A foam-bodied drone has a removable cover, held by four self-tapping screws of 2.2 x 9.5 mm. Foam can't hold a thread, so each screw needs something to bite into.

Take the top of the cover's ledge as zero. The ledge is 5 mm thick, with a 4.85 mm hole through it at each screw and a flat pad, 16 mm across, on its underside. The screw comes from above, through a sleeve in the cover that is 4.7 mm across at its end and bears down at zero. The screw's tip ends 5.3 mm below zero; the last 1.8 mm is its point. There is free room below the ledge.

If someone picks up the 20 N aircraft by its cover, two screws may take it all, so allow 10 N of upward pull on each. The cover comes off for service, and the part must stay in place when it does. We need 12,000 a year.

The pull is upward, so the part goes in from below and bears on the underside of the ledge. A flange 13 mm across and 1.2 mm thick gives 115 mm² round the shank; 10 N on that is 0.09 MPa on the foam. Glue holds it while the cover is off.

The shank fills the ledge's 5 mm and ends level with its top, so that the cover's load sleeve lands on plastic. It is 4.8 mm across at the flange and tapers by 1 degree a side, which lets it leave the mould and start easily in its hole.

The pilot hole is 1.8 mm for the 2.2 mm screw, with a wall of about 1.4 mm round it. It runs through all 6.2 mm, so the screw's tip never bottoms.

ABS takes thread-forming screws and glues well, and at this number injection moulding is the plain choice. The mould parts on the flange.

CAD program (CadQuery, mm):

```python
"""Screw anchor. Glued up through the cover's ledge. Here z = 0 is the underside of the ledge, 5 mm below the brief's zero, and z points up."""

import math
import cadquery as cq

PILOT_D = 1.8
BOSS_D = 4.6
LEDGE_THICKNESS = 5
FLANGE = 1.2
ANCHOR_FLANGE_D = 13


def slope(degrees):
    return math.tan(math.radians(degrees))


boss_r = (BOSS_D + 0.2) / 2
boss_top_r = boss_r - LEDGE_THICKNESS * slope(1)
pilot_r = PILOT_D / 2
pilot_bottom_r = pilot_r - (LEDGE_THICKNESS + FLANGE) * slope(0.25)

result = (
    cq.Workplane("XZ")
    .polyline(
        [
            (pilot_bottom_r, -FLANGE),
            (ANCHOR_FLANGE_D / 2, -FLANGE),
            (ANCHOR_FLANGE_D / 2, 0),
            (boss_r, 0),
            (boss_top_r, LEDGE_THICKNESS),
            (pilot_r, LEDGE_THICKNESS),
        ]
    )
    .close()
    .revolve(360, (0, 0, 0), (0, 1, 0))
)
```
